Under its cloth cover, a robot's forearm has a service hatch, and dust must not get past the lid to the motor plugs inside. The opening measures 70 × 68 mm with 10 mm corners. Round it runs a step 4.5 mm wide and 1 mm deep, and the flat lid is screwed down on the metal outside that step, at four points 80 × 82 mm apart. There is no pressure to hold, the hatch is opened now and then for service, and the maker builds 400 arms a year.

The lid rests on metal, so the step's 1 mm depth fixes how far the seal is squeezed, however hard the screws are tightened. I use closed-cell foam 1.5 mm thick, which is pressed by a third. It is soft enough for a lid held only at its corners, and it springs back when the hatch is opened.

The frame is 4 mm wide in the 4.5 mm step. It follows the edge of the opening, 70 × 68 mm inside and 78 × 76 mm outside, and the 0.5 mm left over at the outside gives the foam room to spread. The corners are 10 mm inside and 14 mm outside, so the width stays even all round.

Laser cutting from sheet needs no die, which 400 small frames a year would hardly repay.

The part in CadQuery (millimetres):

```python
"""Hatch gasket."""

import cadquery as cq

GASKET_T = 1.5
GASKET_W = 4
HATCH_WINDOW = (70, 68, 10)


def rounded_plate(length, width, r, thickness):
    """A flat piece on z = 0 with rounded corners."""
    return cq.Workplane("XY").rect(length, width).extrude(thickness).edges("|Z").fillet(r)


def gasket(length, width, r):
    outer = rounded_plate(length + 2 * GASKET_W, width + 2 * GASKET_W, r + GASKET_W, GASKET_T)
    return outer.cut(rounded_plate(length, width, r, GASKET_T))


result = gasket(*HATCH_WINDOW)
```
